We need the piece that closes the rear of a mini slide's housing, holds the screw's bearings and carries the motor. x runs forward from the housing's rear face, on the screw axis.

The housing offers a recess 28 mm across and 1.8 mm deep, an M26 x 1 thread tapped to x = 11.5, then a 23 mm bore. Two bearings, 19 mm across, fill x = 2.5 to 14.6 with their shim. A ring 2.5 mm thick, threaded M20 x 0.5, clamps them from the front.

The motor kit grips a 25 mm spigot standing 6 mm out, by a 60° groove between x = −4.8 and −1.5. A 15.5 mm coupling hub turns inside; its clamp screw lies across the axis at x = −3.15, 4.9 mm above it, and must be tightened in place.

Loads: 95 N along the screw, 75 N sideways at the coupling. Yearly need: 3,000.

Motor and bearings must share one axis, so spigot, pilot, threads and bearing seat are turned in one chucking, in stainless 303.

A 27.8 mm flange seats on the recess's floor and sets the depth. The M26 thread ends at x = 8.5, and a 22.96 mm pilot then centres the collar in the 23 mm bore. Under the pilot, the wall round the bearings is 2 mm.

The 17 mm bore clears the hub by 0.75 mm all round. It also leaves a shoulder 1 mm wide, which touches only the first bearing's outer ring.

A 3 mm hole through the groove's floor, in line with the hub's clamp screw, lets a straight key in. Four 1.9 mm holes in the end face take a pin spanner, so the spigot needs no flats.

The model, in CadQuery:

```python
"""Collar."""

import math
import cadquery as cq

EDGE = 0.3
POINT = 140                                 # angle of the drills
RECESS_DEPTH = 1.8
COLLAR_M = 26
COLLAR_THREAD_END = 8.5
BEARING_D = 19
BEARING_W = 6
BEARING_X = 2.5
SHIM_T = 0.1
BEARING_END = BEARING_X + 2 * BEARING_W + SHIM_T
RING_M = 20
RING_P = 0.5
RING_L = 2.5
SPIGOT_D, SPIGOT_L, COLLAR_BORE = 25, 6, 17
VEE_FROM, VEE_TO, VEE_DEPTH, VEE_ANGLE = -4.8, -1.5, 1.2, 60
VEE_RUN = VEE_DEPTH * math.tan(math.radians(VEE_ANGLE / 2))
FLANGE_D, FLANGE_X = 27.8, 0.6
BEARING_SEAT_D = BEARING_D + 0.01           # H7
RELIEF_D, RELIEF_L, PILOT_D = 24.6, 2, 22.96
COLLAR_END, COLLAR_LEAD_IN = BEARING_END + RING_L, (COLLAR_M - RELIEF_D) / 2
RING_THREAD_X, RING_CORE_X = BEARING_END - 0.5, BEARING_END - 1.3
SPANNER_D, SPANNER_PCD, SPANNER_DEPTH = 1.9, 20, 2.5
SPANNER_HOLES = [(i * SPANNER_PCD / 2, j * SPANNER_PCD / 2) for i, j in ((1, 0), (0, 1), (-1, 0), (0, -1))]
KEY_HOLE_D, KEY_HOLE_X = 3, (VEE_FROM + VEE_TO) / 2                 # in the floor of the groove: a straight driver reaches the hub's screw
CLAMP_Z = 4.9


def half_section(points):
    """Half a round piece's section, from (x, diameter) corners, for revolving about x."""
    return cq.Workplane("XY").polyline([(x, d / 2) for x, d in points]).close()


def drill(plane, spots, d, depth, point):
    """Holes into the face that the plane lies in, with a drill's point of that angle."""
    r = d / 2
    tip = r / math.tan(math.radians(point / 2))
    tool = (
        cq.Workplane("XZ")
        .polyline([(0, 0), (0, -depth - tip), (r, -depth), (r, 0)])
        .close()
        .revolve(360, (0, 0, 0), (0, 1, 0))
        .val()
    )
    return cq.Workplane(plane).pushPoints(spots).eachpoint(lambda loc: tool.moved(loc), True)


def rear_face(x):
    """Looking at the rear of a piece: its own x and y are -y and z."""
    return cq.Plane(origin=(x, 0, 0), xDir=(0, -1, 0), normal=(-1, 0, 0))


thread_x = RECESS_DEPTH + RELIEF_L
collar = half_section([
    (-SPIGOT_L, COLLAR_BORE), (-SPIGOT_L, SPIGOT_D - 2 * EDGE), (EDGE - SPIGOT_L, SPIGOT_D),
    (VEE_FROM, SPIGOT_D), (VEE_FROM + VEE_RUN, SPIGOT_D - 2 * VEE_DEPTH), (VEE_TO - VEE_RUN, SPIGOT_D - 2 * VEE_DEPTH), (VEE_TO, SPIGOT_D),
    (FLANGE_X, SPIGOT_D), (FLANGE_X, FLANGE_D), (RECESS_DEPTH, FLANGE_D), (RECESS_DEPTH, RELIEF_D), (thread_x, RELIEF_D), (thread_x, COLLAR_M),
    (COLLAR_THREAD_END - COLLAR_LEAD_IN, COLLAR_M), (COLLAR_THREAD_END, RELIEF_D), (COLLAR_THREAD_END, PILOT_D), (COLLAR_END - EDGE, PILOT_D), (COLLAR_END, PILOT_D - 2 * EDGE),
    (COLLAR_END, RING_M), (RING_THREAD_X, RING_M), (RING_THREAD_X, RING_M - RING_P), (RING_CORE_X, RING_M - RING_P), (RING_CORE_X - RING_P, BEARING_SEAT_D),
    (BEARING_X, BEARING_SEAT_D), (BEARING_X, COLLAR_BORE),
]).revolve(360, (0, 0, 0), (1, 0, 0))

key_hole = (
    cq.Workplane("XZ", origin=(KEY_HOLE_X, 0, CLAMP_Z))
    .circle(KEY_HOLE_D / 2)
    .extrude(-SPIGOT_D / 2)
)

result = (
    collar
    .cut(drill(rear_face(-SPIGOT_L), SPANNER_HOLES, SPANNER_D, SPANNER_DEPTH, POINT))
    .cut(key_hole)
)
```
